We need a cross member for the welded steel chassis of an indoor transport robot. It stands on the floor plate between two upright side plates whose inner faces are 400 mm apart, and it also has to wall off the lift's gears from the open wells where the casters turn. Those gears run 3 to 15 mm above the floor plate and come within 6 mm of the member's face; cables cross overhead, so stay below 80 mm. In the hardest service stop, with the load off to one side, 3.9 kN acts on one side plate 47 mm outside it and tries to tip it over. Each robot takes two, which makes 800 a year.

The part has to tie two plates together and close a gap, so a plain rectangle does both: 400 mm long, 70 mm high and 5 mm thick, laser cut from S355 and welded along the floor plate and both side plates. It's powder coated with the frame.

It has no holes, because any opening would let dirt and fingers through to the gears.

The tipping moment is 3.9 kN x 47 mm = 183 N m. If this member took all of it, with no help from the floor plate, the bending stress would be 183,000 / (5 x 70² / 6) = 45 MPa, far below the steel's 355 MPa yield. The 70 mm height leaves 10 mm to the cable limit. With no bends and no machining, 800 a year are just cut and welded.

The part in CadQuery (millimetres):

```python
"""Cross rib."""

import cadquery as cq

GROUND = 25
FLOOR_T = 5
RIB_T = 5
RIB_Y = 200
FLOOR_TOP = GROUND + FLOOR_T
CASTER_H = 100


def make_cross_rib():
    """Without holes: it shuts the gears of the lift off from the caster wells."""
    # x across the robot, y up from the ground; the floor plate's top is at y = 30.
    return (
        cq.Workplane("XY", origin=(0, FLOOR_TOP, 0))
        .box(2 * RIB_Y, CASTER_H - FLOOR_TOP, RIB_T, centered=(True, False, False))
    )


result = make_cross_rib()
```
